A gripper head rests on fixed pins and may lift off them by up to 12 mm in a collision. This part ties the lower ends of two pins and gives two inductive switches something to see. From the midpoint between the pins, they stand at 140 to each side; their flat ends are 30 in diameter, level, and have M8 threads 18 deep. The switches, 12 in diameter, travel with the head. They look down on the same line at 175 to each side, 2 above the plane of the pins' ends when the head is seated, and sense metal up to 4 away. It carries no weight. 48 a year.

Everything lies on one line and one plane, so a flat strip is enough. It is 376 mm long, which puts its ends 13 beyond the switches' centres and 7 beyond their rims, so each switch has metal under its whole face.

With the head seated the gap is 2. A switch loses the strip once its corner has risen about 2 more, long before the full 12.

The strip is 32 wide, just over the pins' 30, so the pins bear with their whole ends. At 4.76 thick it stays stiff over the 35 from pin to switch, and an M8 x 20 screw still has 15 of thread. Holes of 9 allow for the pins' scatter. It is laser-cut from mild steel and zinc-plated, with corners rounded by 8.

CAD program (CadQuery, mm):

```python
"""Float keeper. Ties the lower ends of two pins. A collision switch sees each of its tails, and loses it when that corner of the gripper lifts."""

import cadquery as cq

T5 = 4.76
CLEAR = {5: 5.5, 6: 6.6, 8: 9, 10: 11, 12: 13.5, 16: 17.5, 20: 22}  # ISO 273, medium
FLOAT_GRID = (280, 250)
FLOAT_SWITCHES = (350, 250)
WASHER_D = 32

size = (FLOAT_SWITCHES[0] + 26, WASHER_D)
thickness = T5
radius = 8

result = (
    cq.Workplane("XY")
    .box(*size, thickness, centered=(True, True, False))
    .edges("|Z")
    .fillet(radius)
    .faces(">Z")
    .workplane(origin=(0, 0, thickness))
    .rarray(FLOAT_GRID[0], 1, 2, 1)
    .hole(CLEAR[8])
)
```
